- Left end frame of a 3 m sheet-metal shear: joins crank, blade guides and table. 60 a year; dusty workshop.
- Datum (mm): y rearward from the lower cutting edge, z up from the floor.
- Inner face: bed plate y -41 to -1, z 560 to 920; deck top z 890; apron front y -425, z 470 to 880.
- Crank bearing's cup, 130 with flange 176 x 8, enters from outside at y 88.4, z 217.1. It pulls up with 39 kN in the heaviest cut.
- Guide block (68 x 60, top z 890, middle y 70) and cap (y -57 to 340, z 1252 to 1282) lean 1.5° forward about y 0, z 920. Thrust: 15 kN rearward.
- Hold-down lug: front edge, z 1033 to 1063.
- Feet end at z 20. Rear bracket: y 240 to 340, z 570 to 905. Cage: rear edge, y 340. Fence screws: y -345, -225, -105, z 900. Rod guard's three M6 pillars, on the inner face: y 175, z 725; y 200, z 440; y 315, z 330.
- Ahead of y -70, stay below the sheet at z 920.

One plate has to hold crank, table and guides in fixed relation, so all of them meet in a single piece of 25 mm S355, flame cut to 765 x 1271.

- It is bored and drilled after the frame is welded, because welding would pull finished bores out of line.
- The bearing's flange sinks 8 into the outside. The remaining 17 carries the cup at 39,000 / (130 x 17) = 18 N/mm².
- Block and cap lie on seats milled 2 deep in the inner face. A welded plate isn't flat enough to align a guide by itself.
- The upright is 397 deep where it leaves the table. If the cap took the whole thrust, bending there would be 15,000 x 350 / (25 x 397² / 6) = 8 N/mm².
- The front part ends at z 914, 6 under the sheet.
- A notch in the upright's front edge takes the hold-down lug.
- The rear edge has five M6 threads for the cage.

The model, in FreeCAD:

```python
"""Left side."""

import FreeCAD as App
import Part
from FreeCAD import Vector
import math

PX = Vector(1, 0, 0)
NX = Vector(-1, 0, 0)
NY = Vector(0, -1, 0)


def point(frame, x, y, z):
    return tuple(frame.multVec(Vector(x, y, z)))


def on(frame, y, z):
    """(y, z) of a place in a frame that is slanted about x."""
    return point(frame, 0, y, z)[1:]


def polar(radius, angle):
    return radius * math.cos(math.radians(angle)), radius * math.sin(math.radians(angle))


def bolt_circle(d, count, start=0):
    return [polar(d / 2, start + 360 * k / count) for k in range(count)]


def spaced(count, pitch):
    return [(k - (count - 1) / 2) * pitch for k in range(count)]


CLEAR = {3: 3.4, 4: 4.5, 5: 5.5, 6: 6.6, 8: 9, 10: 11, 12: 13.5}
HEAD = {4: 7, 5: 8.5, 6: 10, 8: 13, 10: 16, 12: 18}
COUNTERBORE = {m: m + 1 for m in HEAD}  # depth
TABLE_Z = 920
FRAME_X, SIDE_T = 1720, 25
OUTER_X = FRAME_X + SIDE_T
FRONT_Y = -425
BACK_Y = 340
APRON_Z = 470
CHEEK_TOP = 914
UPRIGHT_Y, UPRIGHT_Z = -57, 1282
LEAN_ANGLE = 1.5
LEG_ANGLE = 7.5
LEAN = App.Placement(Vector(0, 0, 0), App.Rotation(Vector(1, 0, 0), LEAN_ANGLE), Vector(0, 0, TABLE_Z))  # the blade draws back as it falls
FOOT_T = 20
GUIDE_Y = 70
GUIDE_Z = (890, 1252)
GUIDE_SEAT, GUIDE_SEAT_R = 2, 10  # block and cap lie on seats that are milled in one pass in the welded frame
CAP_Z = (GUIDE_Z[1] + UPRIGHT_Z) / 2
BLOCK_W, BLOCK_H = 68, 60
BLOCK_DOWELS, CAP_DOWELS = [(GUIDE_Y + y, GUIDE_Z[0] - BLOCK_H / 2) for y in spaced(2, 44)], [(y, CAP_Z) for y in (2, 260)]
BLOCK_HOLES = [(GUIDE_Y + y, GUIDE_Z[0] - BLOCK_H / 2 + z) for y in spaced(2, 44) for z in spaced(2, 30)]
CAP_HOLES = [(y, CAP_Z) for y in (-30, 35, 105, 300)]
THROW = 50
ROD_L = 510
WRIST_Z = 775
SHAFT = on(LEAN, GUIDE_Y, WRIST_Z - ROD_L - THROW)
HOUSING_D, HOUSING_FLANGE_D, HOUSING_FLANGE_T, HOUSING_CIRCLE = 130, 176, 8, 152
HOUSING_RECESS = HOUSING_FLANGE_D + 0.5
HOUSING_HOLES = bolt_circle(HOUSING_CIRCLE, 6)
LUG_Z, LUG_H, LUG_BACK = 1033, 30, -52
DRAW_SCREW = (-225, 900)  # it pulls the squaring arm against the two screws that push
SQUARE_SCREWS = [(DRAW_SCREW[0] + y, DRAW_SCREW[1]) for y in spaced(2, 240)]
ROD_GUARD_HOLES = [(175, 725), (200, 440), (315, 330)]
OUTRIGGER_DOWELS, OUTRIGGER_DOWEL_DEPTH = [(291, z) for z in (600, 870)], 18
OUTRIGGER_HOLES = [(y + aside, z) for aside in spaced(2, 54) for y, z in OUTRIGGER_DOWELS]
CAGE_X = OUTER_X
PANEL_HOLES = (200, 520, 950, 1235)
KICK_HOLE = 92
CAGE_HEIGHTS, FLANGE_HOLE = (*PANEL_HOLES, KICK_HOLE), SIDE_T / 2
CAGE_SCREW_X = CAGE_X - FLANGE_HOLE


def bar(x0, x1, y0, y1, z0, z1):
    return Part.makeBox(x1 - x0, y1 - y0, z1 - z0, Vector(x0, y0, z0))


def drill(part, d, depth, places, way):
    for place in places:
        part = part.cut(Part.makeCylinder(d / 2, depth, Vector(*place), way))
    return part


def counterbore(part, m, depth, places, way):
    """Clearance holes for ISO 4762 screws, whose heads lie 1 below the face."""
    part = drill(part, CLEAR[m], depth, places, way)
    return drill(part, HEAD[m] + 1.5, COUNTERBORE[m], places, way)


def along_x(corners, x0, x1):
    """A prism through corners (y, z) or (y, z, radius)."""
    points = [Vector(x0, corner[0], corner[1]) for corner in corners]
    solid = Part.Face(Part.makePolygon(points + points[:1])).extrude(Vector(x1 - x0, 0, 0))
    rounded = [corner for corner in corners if len(corner) == 3]
    for radius in sorted({corner[2] for corner in rounded}):
        middles = [Vector((x0 + x1) / 2, y, z) for y, z, r in rounded if r == radius]
        edges = [e for e in solid.Edges if any(e.CenterOfMass.distanceToPoint(m) < 1e-3 for m in middles)]
        solid = solid.makeFillet(radius, edges)
    return solid


def rectangle(u0, u1, v0, v1):
    return [(u0, v0), (u1, v0), (u1, v1), (u0, v1)]


def guide_seats():
    """The outlines of the seats for the guide block and the cap."""
    r, half = GUIDE_SEAT_R, BLOCK_W / 2 + 5
    seats = (rectangle(GUIDE_Y - half, GUIDE_Y + half, GUIDE_Z[0] - BLOCK_H - 5, GUIDE_Z[0] + 5),
             rectangle(UPRIGHT_Y - 2 * r, BACK_Y + 3 * r, GUIDE_Z[1] - 0.5, UPRIGHT_Z + 2 * r))
    return [[(*on(LEAN, *corner), r) for corner in seat] for seat in seats]


def side_plate():
    toe = FRONT_Y + (APRON_Z - FOOT_T) * math.tan(math.radians(LEG_ANGLE))
    top_y, top_z = on(LEAN, UPRIGHT_Y, UPRIGHT_Z)
    p = along_x([(toe, FOOT_T), (BACK_Y, FOOT_T), (BACK_Y, top_z + (BACK_Y - top_y) * math.tan(math.radians(LEAN_ANGLE))), (top_y, top_z),
                 (UPRIGHT_Y, CHEEK_TOP, 12), (FRONT_Y, CHEEK_TOP), (FRONT_Y, APRON_Z)], 0, SIDE_T)
    p = p.cut(bar(0, SIDE_T, FRONT_Y, LUG_BACK, LUG_Z, LUG_Z + LUG_H))
    for seat in guide_seats():
        p = p.cut(along_x(seat, 0, GUIDE_SEAT))
    p = counterbore(p, 10, SIDE_T, [point(LEAN, SIDE_T, *hole) for hole in CAP_HOLES + BLOCK_HOLES], NX)
    p = drill(p, HOUSING_D, SIDE_T, [(0, *SHAFT)], PX)  # for the outer bearing's housing, H7
    p = drill(p, HOUSING_RECESS, HOUSING_FLANGE_T, [(SIDE_T, *SHAFT)], NX)
    p = drill(p, 8, SIDE_T, [point(LEAN, 0, *hole) for hole in BLOCK_DOWELS + CAP_DOWELS], PX)
    p = drill(p, 8, SIDE_T, [(0, SHAFT[0] + y, SHAFT[1] + z) for y, z in HOUSING_HOLES], PX)
    p = drill(p, 12, 22, [(0, *hole) for hole in OUTRIGGER_HOLES], PX)
    p = drill(p, 8, OUTRIGGER_DOWEL_DEPTH, [(0, *hole) for hole in OUTRIGGER_DOWELS], PX)
    p = drill(p, 6, 14, [(0, *hole) for hole in ROD_GUARD_HOLES], PX)
    p = drill(p, 10, SIDE_T, [(0, *hole) for hole in SQUARE_SCREWS], PX)
    p = drill(p, CLEAR[8], SIDE_T, [(0, *DRAW_SCREW)], PX)
    p = drill(p, 6, 18, [(CAGE_SCREW_X - FRAME_X, BACK_Y, z) for z in CAGE_HEIGHTS], NY)
    return p.removeSplitter()


piece = side_plate()

result = piece.mirror(Vector(0, 0, 0), PX)
Part.show(result)
```
